Operators teach our robot arm by hand and press buttons on the camera housing at its wrist. Design the button that they touch.

It sits in a round hole of 9.0 mm through a plastic wall 2.4 mm thick. Taking the wall's outer face as zero, the top of a small tactile switch lies 5.7 mm behind it, on the hole's axis and square to it. The switch sits on a board that is fitted separately, so the button has to stay in the wall by itself. Neighbouring holes are 13 mm apart.

It must come back by itself after each press, be easy to find with a fingertip, and keep out dust and splashes (IP54). Four are used on every arm, which makes 4,000 a year.

Sealing, springing back and staying in the wall can all come from one soft piece, so the button is moulded in silicone.

A collar of 9.4 mm fills the 9.0 mm hole and seals by its squeeze. A flange of 10.6 mm lies on the outer face. Behind the wall a barb swells to 10.2 mm, with a tapered end that lets it be pushed in from outside.

The stem hangs in a web 0.6 mm thick and 1.5 mm wide, which bends under a finger and lifts the stem again. Its tip stops 5.6 mm behind the face, 0.1 mm short of the switch, so the switch isn't held down at rest.

In the middle a small knob stands 1.1 mm proud of the wall, 0.5 mm above the web, for the fingertip to find.

The part in CadQuery (millimetres):

```python
"""Button."""

import cadquery as cq

POD_WALL = 2.4
BUTTON_D = 9
BUTTON_STEM = 5.6


def button_profile():
    """From the pod's outer face. A barbed collar seals in the wall; the stem that meets the switch hangs in a web, which brings it back."""
    r, web, behind = BUTTON_D / 2 + 0.2, 0.6, -POD_WALL - 0.1
    return [(0, -BUTTON_STEM), (1.1, -BUTTON_STEM), (2, 0), (3.5, 0), (3.5, behind - 1), (r - 0.3, behind - 1), (r + 0.4, behind), (r, behind), (r, 0), (r + 0.6, 0),
            (r + 0.6, web - 0.3), (r + 0.3, web), (2.3, web), (1.8, web + 0.5), (0, web + 0.5)]


profile = button_profile()

result = cq.Workplane("XZ").polyline(profile).close().revolve(360, (0, 0, 0), (0, 1, 0))
```
